In a battery of fourteen 18650 cells, lying in two rows end to end, this conductor joins two neighbouring cells of one row in series at their inner ends and ties them to the matching pair in the other row. Cells are 18.6 mm across at 19 mm pitch, the rows stand 9 mm apart, and the cells' axes lie 10.5 mm below the top of their plastic holder. A holder tab bridges the gap, its near edge 5 mm to one side of the link's middle. It carries up to 20 A along the row; six a battery make 18,000 a year.

A 9 mm gap is too narrow for welding electrodes once both rows are in place. So the link is an L, spot-welded while its row stands alone; its foot then reaches 7.5 mm across the gap and laps the other row's foot by 6 mm, where the two are soldered.

It is stamped from 0.3 mm nickel-plated steel strip (DC01), which welds readily, and takes a single bend of 0.3 mm inside radius. The welded band is 30 × 10 mm and covers the middles of both cell ends. At 20 A its 3 mm² section loses about 0.3 W between the cells, which is acceptable at peak load. The neck up to the foot is only 8 mm wide, to pass the holder's tab with 1 mm to spare; it mainly evens out the two rows and carries little current.

CAD program (OpenSCAD, mm):

```openscad
// Short link. z = 0 is the top face of its foot, 0.3 mm above the top of the cell holder (0.6 mm for the row whose foot laps over the other); y = 0 is the middle of the gap between the rows.

$fn = 96;

FOOT = 3.5;
PACK_FLOOR = 2.2;
CELL_D = 18.6;
CELL_PITCH = 19;
ROW_GAP = 9;
HOLDER_THICK = 1.2;
CELL_Z = FOOT + PACK_FLOOR + HOLDER_THICK + CELL_D / 2;
HOLDER_TOP = CELL_Z + CELL_D / 2 + HOLDER_THICK;
// nickel-plated battery strip, spot-welded
LINK_THICK = 0.3;
LINK_WEB = 8;
LINK_BEND = 0.3;
LINK_BAND = 10;
LINK_LAP = 6;
LINK_RISE = HOLDER_TOP + LINK_THICK - CELL_Z;

eps = 0.01;

// Width of the band that is welded to one or two cells.
function link_band(cells) = (cells - 1) * CELL_PITCH + 11;

// Points of an arc from angle a0 to angle a1.
function arc(centre, r, a0, a1, steps = $fn / 4) =
    [for (i = [0:steps])
        let (a = a0 + (a1 - a0) * i / steps)
        centre + r * [cos(a), sin(a)]];

span = ROW_GAP;
cells = 2;
lap = LINK_LAP;

// front outline: the welded band and the web that rises from it
module outline() {
    translate([-LINK_WEB / 2, -LINK_RISE])
        square([LINK_WEB, LINK_RISE + eps]);
    translate([0, -LINK_RISE])
        offset(r = 1) offset(delta = -1)
            square([link_band(cells), LINK_BAND], center = true);
}

// side profile: the strip, bent down from the lap
bend_outer = LINK_BEND + LINK_THICK;
bend_centre = [span / 2 - bend_outer, -bend_outer];

module profile() {
    polygon(concat(
        [[-lap / 2, 0]],
        arc(bend_centre, bend_outer, 90, 0),
        [[span / 2, -25], [span / 2 - LINK_THICK, -25]],
        arc(bend_centre, LINK_BEND, 0, 90),
        [[-lap / 2, -LINK_THICK]]
    ));
}

module link() {
    intersection() {
        rotate([90, 0, 90])
            linear_extrude(height = 40, center = true)
                profile();
        rotate([90, 0, 0])
            linear_extrude(height = 2 * span, center = true)
                outline();
    }
}

link();
```
